- Carries the left edges of 25 horizontal 300 mm wafers in a clean transport pod. A separate support carries the right edges.
- Datum: wafers' axis and load-port plane; x right, y rearward, z up, in mm.
- Wafer undersides lie at z = 44, then every 10. Each wafer is 0.775 thick and weighs 1.26 N. A robot lifts it and draws it out forwards, so shelves stay beyond x = -125.
- The door pushes each wafer rearward with about 2.3 N in a full lot, or 8 N on a lone wafer. Both supports together must stop and centre it.
- Base plate: top face at z = 35. Top plate: underside at z = 292. Both are 3 thick, have screw holes at (-155.5, -20) and (-146, 95), and can be slotted to suit.
- Shell wall: x = -165.
- Rim contact only; no metal or grease; static must drain.
- Washed in ultrapure water, dried at 60 °C.
- 50,000 a year.

Twenty-five shelves have to hold their pitch, touch only wafer rims and drain charge. I injection mould them with their columns as one piece in dissipative PEEK, which also resists wear from the wafers.

The mould opens sideways, so the shelves taper along the draw: 3.2 thick at the root, 1.5 at the tip. About 5.8 stays free above each wafer's edge for lifting. The tips stay at least 125.2 to the side of the axis.

Each wafer lies on two ridges that fall inward by 0.6°, so only its edge touches. The front column stands 1.5 clear of the wafer's side.

At the rear, a flat backstop stands 150.2 from the axis, square to a line 32° rearward of sideways. Together with the backstop on the other side it centres the wafer. A rib behind it runs roughly in line with the push.

The rear column runs 3 past each end and plugs into both plates. M4 holes, tapped after moulding, take PEEK screws, so no metal enters the wafer space.

The model, in CadQuery:

```python
"""Left wafer support."""

from math import sqrt
import cadquery as cq

FIT_DRAFT = 0.6
PLATE = 3
BOSS = 8.5
PEEK_SCREW = 4
TAP_DEPTH = 9.5
TAP_DRILL = 3.3
DRILL_DEPTH = 11.5
WAFER_R = 150
SLOTS = 25
PITCH = 10
FIRST_SLOT = 44
SLOT_X, POST_X, POST_FRONT, POST_BACK = 151.5, 155.5, -42, 2
BACK_CURVE = [(POST_X, POST_BACK), (149.5, 40), (129, 84)]
SHELF_EDGE = [(125.2, 83), (137.5, 22), (142.5, -41)]
SHELF_SECTION = [(124, -1), (156, -0.4), (156, -3.6), (124, -2.4)]  # x, and z from the wafer's underside
BACKSTOP, CONTACTS_Y = (137.7, 63), (-37, 57)
BACK_RIB = [BACK_CURVE[-1], (130.5, 80), (146, 92.8), (146, 97.2)]  # stands in line with the wafers' push on the backstop
SUPPORT_Z0, SUPPORT_Z1, SUPPORT_BOSSES = 35, 292, [(POST_X, -20), (146, 95)]
SIDE_END = 95
SLOT_Z = [FIRST_SLOT + k * PITCH for k in range(SLOTS)]


def prism(points, z0, z1):
    return cq.Workplane("XY", origin=(0, 0, z0)).polyline(points).close().extrude(z1 - z0)


def section(plane, length, *points):
    """A bar of that section, centred on the plane."""
    return cq.Workplane(plane).polyline(points).close().extrude(length / 2, both=True)


def turned(*points):
    """A solid of revolution through (r, z) points."""
    return cq.Workplane("XZ").polyline(points).close().revolve(360, (0, 0, 0), (0, 1, 0))


def tapped_hole():
    """The M4 thread for a PEEK screw, from z = 0 upward."""
    r, drill = PEEK_SCREW / 2, TAP_DRILL / 2
    return turned((0, 0), (r, 0), (r, TAP_DEPTH), (drill, TAP_DEPTH), (drill, DRILL_DEPTH), (0, DRILL_DEPTH + 1))


def shelf_plan(z0, z1):
    return (
        cq.Workplane("XY", origin=(0, 0, z0))
        .moveTo(*SHELF_EDGE[-1])
        .lineTo(POST_X, POST_FRONT)
        .lineTo(*BACK_CURVE[0])
        .threePointArc(*BACK_CURVE[1:])
        .lineTo(*SHELF_EDGE[0])
        .threePointArc(*SHELF_EDGE[1:])
        .close()
        .extrude(z1 - z0)
    )


def backstop(z0, z1):
    """The rear column: its flat face touches the wafers' edges."""
    outline = [SHELF_EDGE[0], BACKSTOP, (POST_X, BACKSTOP[1] - 2), (POST_X, SIDE_END), (SHELF_EDGE[0][0], SIDE_END)]
    return prism(outline, z0, z1).intersect(shelf_plan(z0, z1))


def band(z0, z1):
    window = (
        cq.Workplane("XY", origin=(POST_X, (POST_BACK + BACKSTOP[1]) / 2, z0))
        .rect(60, BACKSTOP[1] - POST_BACK + 4)
        .extrude(z1 - z0)
    )
    plan = shelf_plan(z0, z1)
    return plan.cut(plan.translate((-PLATE, 0, 0))).intersect(window)


def support_ends(end):
    """Copies of a boss or hole at the right support's four screw places; its own z runs into the support."""
    flipped = end.rotate((0, 0, 0), (1, 0, 0), 180)
    return [
        part.translate((x, y, z))
        for x, y in SUPPORT_BOSSES
        for part, z in ((end, SUPPORT_Z0), (flipped, SUPPORT_Z1))
    ]


def make_shelf():
    shelf = section("XZ", 200, *SHELF_SECTION)
    ridge = section("YZ", 32, (-2.2, -1.5), (2.2, -1.5), (0.7, 0), (-0.7, 0)).rotate((0, 0, 0), (0, 1, 0), -FIT_DRAFT)
    for y in CONTACTS_Y:  # only the wafer's edge lies on these ridges
        shelf = shelf.union(ridge.translate((sqrt(WAFER_R**2 - y**2), y, 0)))
    return shelf.intersect(shelf_plan(-5, 1))


def make_support_right():
    post = [(POST_X, POST_FRONT), (POST_X, POST_BACK), (SLOT_X, POST_BACK - 0.15), (SLOT_X, POST_FRONT + 0.15)]
    x, y = SUPPORT_BOSSES[1]
    gusset = [(x, y), (x - 4, y - 4.4), (x, y - BOSS / 2)]  # fills the corner between the rib and its boss
    shelf = make_shelf().val()
    shelves = cq.Workplane("XY").newObject([shelf.translate(cq.Vector(0, 0, z)) for z in SLOT_Z])

    support = (
        backstop(SUPPORT_Z0 - PLATE, SUPPORT_Z1 + PLATE)  # its ends plug into base and top
        .union(prism(post, SUPPORT_Z0, SUPPORT_Z1))
        .union(prism(BACK_RIB, SUPPORT_Z0, SUPPORT_Z1))
        .union(band(SUPPORT_Z0, SLOT_Z[0] - 2))
        .union(band(SLOT_Z[-1] + 3, SUPPORT_Z1))
        .union(shelves)
    )
    for z in (SUPPORT_Z0, SUPPORT_Z1 - DRILL_DEPTH - 2):
        support = support.union(prism(gusset, z, z + DRILL_DEPTH + 2))
    boss = turned((0, 0), (BOSS / 2, 0), (BOSS / 2, DRILL_DEPTH + 2), (0, DRILL_DEPTH + 3.5))
    for end in support_ends(boss):
        support = support.union(end)
    for hole in support_ends(tapped_hole()):
        support = support.cut(hole)
    return support


result = make_support_right().mirror("YZ")
```
